- The output bearing of a small gear reducer has a split inner race. This is its rear half, put in after the rollers.
- Datum: the face where it meets the front half, 0, positive to the rear.
- Rollers: 5 mm in diameter, 4.8 mm long, crossed at 45° in turn, on a 50 mm circle at -0.6. The fixed ring's bore is 51 mm.
- It is centred on a ground spigot of 14.02 mm. A gear cup's boss, 32 mm across, bears on it at 5.4.
- Eight M5 screws on a 24 mm circle, first at 22.5°, and four 3 mm pins on a 19 mm circle, first at 45°, pass through both. The pins enter from the front.
- Eight drilled holes on a 32 mm circle end at the front half's face and must be closed against grease.
- Load: 98 N m through the joint, 5.8 kN on the bearing. The rollers need a set preload. 5,000 a year.

Rollers that lean at 45° need a 45° cone. With the joint 0.6 mm behind their circle, the cone starts at 44.1 mm across and ends at a 49 mm shoulder, 1 mm clear of the fixed ring. That gives every second roller, which runs on it, about 3.4 mm of flank.

The ring is turned from 100Cr6 bar and drilled soft. Only the cone is induction hardened; then cone, bore and both faces are ground. The front face sets the preload: taking a little off it brings the two cones closer together.

The bore is 14 mm H7 and presses lightly onto the spigot. Screw holes of 5.3 mm clear the M5 threads, while the pin holes are 3 mm, to grip, with a chamfer on the side from which the pins come. Nothing is drilled on the 32 mm circle, so the solid face shuts the holes in front of it.

CAD program (FreeCAD, mm):

```python
"""Race ring. Rear cone of the inner raceway: it shuts the bearing once the rollers lie in it, and the cup's screws clamp it to the output flange, which is the front half.
Here z rises toward the front, the output side: the brief's datum face lies at z = 26.9, and the cup's boss bears at z = 21.5."""

import math
import FreeCAD as App
import Part
from FreeCAD import Vector

LEAD = 0.3  # lead-in of small seats
SINK = 0.2  # chamfer at the mouth of a hole
SEAM_Z = 21.5
RACE_D, RACE_Z = 50, 27.5
ROLLER_D = 5
RACE_GAP = 0.5  # from the roller circle to each ring's shoulder
RACE_V = ROLLER_D / math.sqrt(2)  # from the roller circle to the apex of each groove
RELIEF_W = 1.2
SPLIT_Z = RACE_Z - RELIEF_W / 2  # the race ring's face is ground to suit its set, and so gives the preload
CUP_SCREW_PCD = 24
CUP_SCREW_N = 8
CUP_SCREW_HOLE = 5.3
CUP_PIN_PCD, CUP_PIN_N = 19, 4
PIN_D = 3
CUP_SEAT = 14  # H7 bore of race ring and cup


def half_section(*corners):
    """A face to revolve, through corners given as (diameter, length)."""
    points = [Vector(d / 2, 0, z) for d, z in corners]
    return Part.Face(Part.makePolygon(points + points[:1]))


def polar_places(radius, count, start):
    """Points evenly spaced on a circle, from a start angle in degrees."""
    angles = [math.radians(start + i * 360 / count) for i in range(count)]
    return [Vector(radius * math.cos(a), radius * math.sin(a), 0) for a in angles]


def cup_holes(z0, z1):
    """What the holes for the cup's screws and pins take out of a piece between two lengths; the pins find a chamfer on the output side."""
    screw = Part.makeCylinder(CUP_SCREW_HOLE / 2, z1 - z0, Vector(0, 0, z0))
    holes = [screw.translated(p) for p in polar_places(CUP_SCREW_PCD / 2, CUP_SCREW_N, 180 / CUP_SCREW_N)]
    pin = half_section((0, z0), (PIN_D, z0), (PIN_D, z1 - SINK), (PIN_D + 2 * SINK, z1), (0, z1)).revolve(Vector(0, 0, 0), Vector(0, 0, 1), 360)
    holes += [pin.translated(p) for p in polar_places(CUP_PIN_PCD / 2, CUP_PIN_N, 180 / CUP_PIN_N)]
    return holes


def inner_flank(side):
    """Ends of one cone of the inner raceway, from the split to the shoulder: side 1 on the output flange, -1 on the race ring."""
    return [(RACE_D - 2 * (RACE_V - side * (z - RACE_Z)), z) for z in (SPLIT_Z, RACE_Z + side * (RACE_V - RACE_GAP))]


shoulder, holes = RACE_D - 2 * RACE_GAP, cup_holes(SEAM_Z, SPLIT_Z)
ring = half_section(
    (CUP_SEAT + 2 * LEAD, SPLIT_Z),
    *inner_flank(-1),
    (shoulder, SEAM_Z + LEAD),
    (shoulder - 2 * LEAD, SEAM_Z),
    (CUP_SEAT + 2 * LEAD, SEAM_Z),
    (CUP_SEAT, SEAM_Z + LEAD),
    (CUP_SEAT, SPLIT_Z - LEAD),
).revolve(Vector(0, 0, 0), Vector(0, 0, 1), 360)

result = ring.cut(holes)
Part.show(result)
```
